A hoist has two rope sheaves, each overhung from one side of a welded stand. I need the part that carries the sheave.

Datum: the sheave's axis and its middle plane. The sheave is 326 mm across, and its hub reaches 21 mm from the middle plane. It turns on a fixed 40 mm axle. Behind it, 50 mm from the middle plane, is the end of a mild-steel box tube, 160 mm wide and 100 mm high, centred 232 mm below the axis; the part is held there.

The 12 mm rope arrives level and leaves straight down, or the reverse, with 7.6 kN in both runs. If it goes slack it must not climb out of the groove; a 12 mm pin across the rim is foreseen for that, 172 mm above the axis. It works in a vacuum. Two a year.

I laser-cut the plate from 20 mm mild steel, which welds well to the box. A laser can't hold the fit of the axle's hole, so that is cut small and bored to 40.04 mm after welding. It fills the space from 30 to 50 mm and stays 9 mm clear of the sheave's hub.

Because the sheave is overhung, bending out of the plate's plane governs. The downward 7.6 kN acts 40 mm from the plate's middle: 304 N m. At the axle the plate is 110 mm wide without its arm, less the 40 mm bore, so the stress is 304,000 x 6 / (70 x 20²) = 65 MPa. The level pull twists the plate equally; S235 yields at 225 MPa in this thickness, which leaves room for both.

The foot is 170 x 110 mm, 5 mm larger than the box on every side, for the fillet weld. Above it the plate tapers to 110 mm at the axle and to a narrow top that only holds a pin.

The holes for the pins are reamed for a press fit. The upper pin passes 3 mm above the rim, too close for the rope to escape there. But it guards only the top, where the rope runs level: a quarter turn on, where the rope runs down, it can't keep a slack rope in the groove. So the plate has an arm on that side, 44 mm wide and reaching 194 mm from the axis, with a second 12 mm pin 172 mm beside the axis, again 3 mm from the rim. The corners where the arm leaves the plate are rounded to 11 mm, because the plate bends there. Turned over, the same plate serves the other sheave. Only one pin is foreseen, so I ask the stand's designer for a second one on each stand, also 12 x 70 mm.

The part in OpenSCAD (millimetres):

```openscad
/* Upright. Its origin lies on the sheave's axis, in the plate's near face, 30 mm from the sheave's middle plane. Y points up, and Z away from the sheave. */

$fn = 96;
eps = 0.01;

SHIM_T = 2;
DOWEL_PRESS = 0.03; // reamed under size
FRAME_Z = 6320;
GIRDER_H = 100;
FRAME_TOP = FRAME_Z + GIRDER_H;
SHEAVE_Z = FRAME_TOP + 370;
SHEAVE_BEARING = [40, 80, 30.2];
STAND_FOOT = [320, 184, 18];
UPRIGHT_T = 20;
UPRIGHT_WS = [170, 110];
UPRIGHT_TOP_R = 22;
// two pins across each sheave's rim keep a slack rope in the groove: one on top, and one where the rope runs down
KEEPER = [12, 70];
KEEPER_R = 172;
NUT_BOX = [200, 160, 100];
BED_T = 19;
BED_REBATE = 3;
TRACK_SEAT = [40, 24, 12];
BED_Z = FRAME_TOP + TRACK_SEAT[2] + SHIM_T;
PROFILE_Z = BED_Z + BED_T - BED_REBATE;
BOGIE = [104.6, 48, 40];
STAND_Z = PROFILE_Z + BOGIE[2];
STAND_TOP = STAND_Z + STAND_FOOT[2];
SCREW_Z = STAND_TOP + NUT_BOX[2] / 2;
HANDS = [1, -1];

fillet_r = UPRIGHT_TOP_R / 2;

module hole(d, depth) {
    translate([0, 0, -depth - eps])
        cylinder(d = d, h = depth + 2 * eps);
}

module round_outer(r) {
    offset(r = r) offset(delta = -r) children();
}

module round_inner(r) {
    offset(r = -r) offset(delta = r) children();
}

// closes the right half's points with their mirror image
module symmetric(half) {
    polygon(concat(half, [for (i = [len(half) - 1 : -1 : 0]) [-half[i][0], half[i][1]]]));
}

module plate() {
    waist = [UPRIGHT_WS[1] / 2, 0];
    foot = [for (hand = HANDS) [UPRIGHT_WS[0] / 2, SCREW_Z - SHEAVE_Z - hand * (NUT_BOX[2] / 2 + 5)]];

    // only the top corners are round
    hull() {
        symmetric(concat(foot, [waist]));
        round_outer(fillet_r)
            symmetric([waist, [UPRIGHT_TOP_R, KEEPER_R + UPRIGHT_TOP_R]]);
    }
}

// the arm, on the side where the rope runs down; the other sheave's plate is turned over
module arm() {
    round_outer(fillet_r)
        translate([0, -UPRIGHT_TOP_R])
            square([KEEPER_R + UPRIGHT_TOP_R, 2 * UPRIGHT_TOP_R]);
}

module upright() {
    difference() {
        linear_extrude(height = UPRIGHT_T)
            round_inner(fillet_r) { // the arm's root
                plate();
                arm();
            }

        translate([0, 0, UPRIGHT_T])
            hole(SHEAVE_BEARING[0] + 0.04, UPRIGHT_T);
        for (p = [[0, KEEPER_R], [KEEPER_R, 0]])
            translate([p[0], p[1], UPRIGHT_T])
                hole(KEEPER[0] - DOWEL_PRESS, UPRIGHT_T);
    }
}

upright();
```
